Water falling through a pool cleaner's inlet, some 40 litres a minute, has to turn a small rotor that drives a gear timer at about 360 rpm, clockwise from above, with roughly 2 N mm. It spins on a fixed 3 mm upright pin between a lower stop at height 0 and an upper stop at 31.6 mm, inside a duct of 27 mm bore that starts at 11 mm and narrows to 26.6 mm at 30 mm. Its output is to a 60-tooth wheel of module 0.8, 20 degrees and shift -0.35, 28 mm away and between heights 0 and 4 mm; it runs wet and unlubricated, and 6,000 are made a year.

A 28 mm centre distance with 60 teeth leaves 10 for the pinion, moulded in one piece with the rotor and shifted +0.35 to match the wheel and thicken its small teeth.

Four blades lean 28 degrees from the axis. Between hub and duct wall 40 litres a minute falls at about 1.4 m/s, which would spin them freely at some 800 rpm. The load sets the lean: at 360 rpm and their mean radius of 8.9 mm they turn the water, 0.67 kg/s, aside by 0.41 m/s, which gives about 2.4 N mm for the 2 needed. Leaning 19.5 degrees, they would turn it by only 0.16 m/s and give about 1 N mm. They stand only from 19.5 to 30 mm, which keeps their overlap inside the hub. The tips are 25 mm across and clear the duct by at least 0.7 mm.

Seen from above, neighbouring blades would only overlap inside a 5.0 mm radius, and the hub covers that. A plain two-part tool can therefore form them, with its parting line climbing each blade. From 30 down to 19.5 mm the hub is straight, at 5.3 mm radius: widening by even 0.15 mm in radius on the way down would make an undercut for the lower half beneath each blade. It needs no draft there, as the acetal shrinks away from the steel. Acetal runs on steel with water alone. The bore is 3.2 mm at its waist and opens to both ends for draft, and the 31 mm length leaves 0.6 mm of end play.

The model, in FreeCAD:

```python
"""Propeller. The falling water turns it clockwise, seen from above."""

from math import acos, cos, degrees, radians, sin, tan
import FreeCAD as App
import Part
from FreeCAD import Vector

DRAFT = 0.6  # degrees, on deep ribs, bosses and bores
SLOPE = tan(radians(DRAFT))
MODULE = 0.8
PINION_TEETH = 10
SHIFT = 0.35
BACKLASH = 0.14
STAGE = 5.5
PIN_BORE = 3.2
BLADES, BLADE_R, BLADE_ANGLE, BLADE_Z = 4, 12.5, 28, (19.5, 30)
BLADE_LEAD = (BLADE_Z[1] - BLADE_Z[0]) / 2 * tan(radians(BLADE_ANGLE))
ORIGIN = Vector(0, 0, 0)
UP = Vector(0, 0, 1)


def polar(r, angle):
    return Vector(r * cos(radians(angle)), r * sin(radians(angle)), 0)


def outline(points):
    """The face of a closed polygon."""
    return Part.Face(Part.makePolygon(points + points[:1]))


def section(points):
    """The half section (radius, z) of a round form on the z axis."""
    return outline([Vector(r, 0, z) for r, z in points])


def teeth(count, shift):
    """Involute teeth of 20 degrees, the first on the x axis."""
    pressure = radians(20)
    pitch = MODULE * count / 2
    base, root, tip = pitch * cos(pressure), pitch + MODULE * (shift - 1.25), pitch + MODULE * (shift + 0.92)
    thickness = MODULE * (radians(90) + 2 * shift * tan(pressure)) - BACKLASH / 2

    def half_angle(r):
        roll = acos(min(base / r, 1))
        return degrees(thickness / (2 * pitch) + tan(pressure) - pressure - tan(roll) + roll)

    start = max(base, root)
    flank = [start, (start + tip) / 2, tip]
    gap = [start, root] if root < start else [root]
    floor = [polar(r, half_angle(r)) for r in gap] + [polar(r, 360 / count - half_angle(r)) for r in gap[::-1]]
    tooth = [
        Part.Arc(*[polar(r, -half_angle(r)) for r in flank]).toShape(),
        Part.LineSegment(polar(tip, -half_angle(tip)), polar(tip, half_angle(tip))).toShape(),
        Part.Arc(*[polar(r, half_angle(r)) for r in flank[::-1]]).toShape(),
    ]
    tooth += [Part.LineSegment(a, b).toShape() for a, b in zip(floor, floor[1:])]
    return Part.Face(Part.Wire([edge.rotated(ORIGIN, UP, 360 * k / count) for k in range(count) for edge in tooth]))


(low, high), lead = BLADE_Z, BLADE_LEAD
profile = [(lead - 0.75, low), (lead + 0.75, low), (0.75 - lead, high), (-0.75 - lead, high)]
blade = outline([Vector(0, y, z) for y, z in profile]).extrude(Vector(BLADE_R + 1, 0, 0))
# The cylinder's seam is turned away from the blade
blade = blade.common(Part.makeCylinder(BLADE_R, high).rotated(ORIGIN, UP, 180))
blades = [blade.rotated(ORIGIN, UP, 360 * k / BLADES) for k in range(BLADES)]

# The hub is straight between the blades, where both halves of the tool form it
hub = section([(0, STAGE), (5.15, STAGE), (5.3, low), (5.3, high), (3, high + 1), (0, high + 1)]).revolve(ORIGIN, UP, 360)
pinion = teeth(PINION_TEETH, SHIFT).extrude(UP * STAGE)
propeller = hub.multiFuse(blades + [pinion]).removeSplitter()

bore = PIN_BORE / 2
pin = section([(0, 0), (bore + 2 * STAGE * SLOPE, 0), (bore, 2 * STAGE), (bore + (high - 2 * STAGE) * SLOPE, high + 1), (0, high + 1)])
propeller = propeller.cut(pin.revolve(ORIGIN, UP, 360)).removeSplitter()

result = propeller
Part.show(result)
```
